A centrifuge rotor is set by hand on this upright shaft and lifted off again many times a day. Measure heights from the lower face of the lower bearing.

Two 608 bearings, bore 8 mm, fill 0 to 7 and 15 to 22, with a spacer between them. The housing's roof has a 12.2 mm hole and ends at 25. The rotor hub has a 19.2 mm bore; it rests on and is driven by a cross pin, 4 × 26 mm, centred at 31. Hub and shaft should end flush at 101. Below the bearings a magnet disc with an 8.03 mm bore occupies −15.5 to 0, with an M4 set screw at −6.5.

Torque reaches 0.55 N m, the magnets pull down with about 47 N, and a careless user may push 50 N sideways at the top. Acid vapour and drops wet the shaft. 1,000 are needed yearly.

The hub slides on the shaft at every change, which would wear a coating through. The shaft is therefore bare nickel alloy C-22, which resists the acid itself. It is turned from bar and its seats are ground.

The weakest place is the 8 mm journal in the upper bearing. The side push gives 50 × 82.5 / 50.3 = 82 MPa there, well under the alloy's yield; the torque adds under 6 MPa of shear.

Above the bearings an 11.5 mm collar seats on the inner ring and passes through the roof. The shaft then steps out to 19 mm, 1 mm above the housing, so drops fall clear of the hole. The top 10 mm taper, so a hub started askew doesn't wedge.

A reamed 3.98 mm cross hole holds the pin by press fit. At the lower end a flat, 3.5 mm off the axis, takes the set screw.

The model, in CadQuery:

```python
"""Shaft. z = 0 is the bench; the lower face of the lower bearing, from which the brief measures, lies at z = 141."""

import cadquery as cq

UNDER = 120
SHAFT_D, SHAFT_TOP = 19, 242
JOURNAL = 8
BEARING_W = 7
BEARING_Z = (141, 156)
COLLAR_D, SHOULDER_Z, PIN_Z, PIN = 11.5, 167, 172, (4, 26)
DISC_HUB = (10, 17)
AIR_GAP = 1.5
DRIVEN_Z = UNDER + AIR_GAP


def turned(*profile):
    """A solid of revolution about z, through (r, z)."""
    return cq.Workplane("XZ").polyline(profile).close().revolve(360, (0, 0, 0), (0, 1, 0))


SHAFT_END, SHAFT_FLAT = DRIVEN_Z + 4, (3.5, DRIVEN_Z + DISC_HUB[1])  # the flat: off the axis, its upper end
SHAFT_PROFILE = [(JOURNAL / 2 - 0.5, SHAFT_END), (JOURNAL / 2, SHAFT_END + 0.5), (JOURNAL / 2, BEARING_Z[1] + BEARING_W), (COLLAR_D / 2, BEARING_Z[1] + BEARING_W),
                 (COLLAR_D / 2, SHOULDER_Z), (SHAFT_D / 2 - 0.5, SHOULDER_Z), (SHAFT_D / 2, SHOULDER_Z + 0.5),
                 (SHAFT_D / 2, SHAFT_TOP - 10), (SHAFT_D / 2 - 0.8, SHAFT_TOP - 1.2), (SHAFT_D / 2 - 2, SHAFT_TOP)]

flat = (
    cq.Workplane("XY", origin=(SHAFT_FLAT[0], 0, SHAFT_FLAT[1] - 20))
    .box(5, 10, 20, centered=(False, True, False))
)
pin_hole = (
    cq.Workplane("YZ", origin=(0, 0, PIN_Z))
    .circle(PIN[0] / 2 - 0.01)
    .extrude(SHAFT_D, both=True)
)

shaft = turned((0, SHAFT_END), *SHAFT_PROFILE, (0, SHAFT_TOP)).cut(flat).cut(pin_hole)

result = shaft
```
